- Keeps a welded box beam square beside the drive unit that hangs in it. The beam carries 4.0 kN at mid-span.
- Datum: underside of the beam's top plate, on the beam's centre line.
- The side walls stand 318 mm apart, inside faces.
- The beam's floor slopes at 20°; at its nearest it is 274.7 mm below the datum. It is fitted last, from below, and then a torch can hardly reach the joint.
- Two cables, 10 and 8 mm, pass about 140 mm below the datum, some 60 and 85 mm to one side. Their plugs, up to 28 mm across, go through first.
- The beam is stress relieved and painted after welding.
- 40 needed a year.

This plate holds the two side walls and the top at right angles, so it is welded to those three and needs no joint with the floor. I cut it 318 x 272 mm from 6 mm S235, a steel that welds without preheating at this thickness. It ends 2.7 mm above the sloping floor at the closest point. That leaves a plain rectangle with no bevel to fit, and the floor can close the box last.

A window of 240 x 170 mm lets the cables and their plugs through with room for a hand. What remains is a frame, 39 mm wide at the sides and 51 mm at top and bottom, which still resists the box going out of square. The window's corners have a 30 mm radius, because a frame loaded this way is stressed most at its corners.

The model, in build123d:

```python
"""Bulkhead. Stiffens the beam beside the rotary drive

The origin is the middle of the plate, with y up: the underside of the beam's top plate is at y = 136.
BEAM_Z and BULKHEAD_FOOT are heights from the machine's tilt axis, which lies 130 above that underside.
"""

from build123d import *

CRADLE_HALF = 165
SKIN_T = 6
INSIDE_W = 2 * (CRADLE_HALF - SKIN_T)
BEAM_Z = -115
BEAM_T = 15
BULKHEAD_FOOT = -402
BULKHEAD_WINDOW = (240, 170)
CUT = Mode.SUBTRACT

high = BEAM_Z - BEAM_T - BULKHEAD_FOOT
with BuildPart() as part:
    with BuildSketch():
        Rectangle(INSIDE_W, high)
        RectangleRounded(*BULKHEAD_WINDOW, 30, mode=CUT)
    extrude(amount=SKIN_T)

result = part.part
```
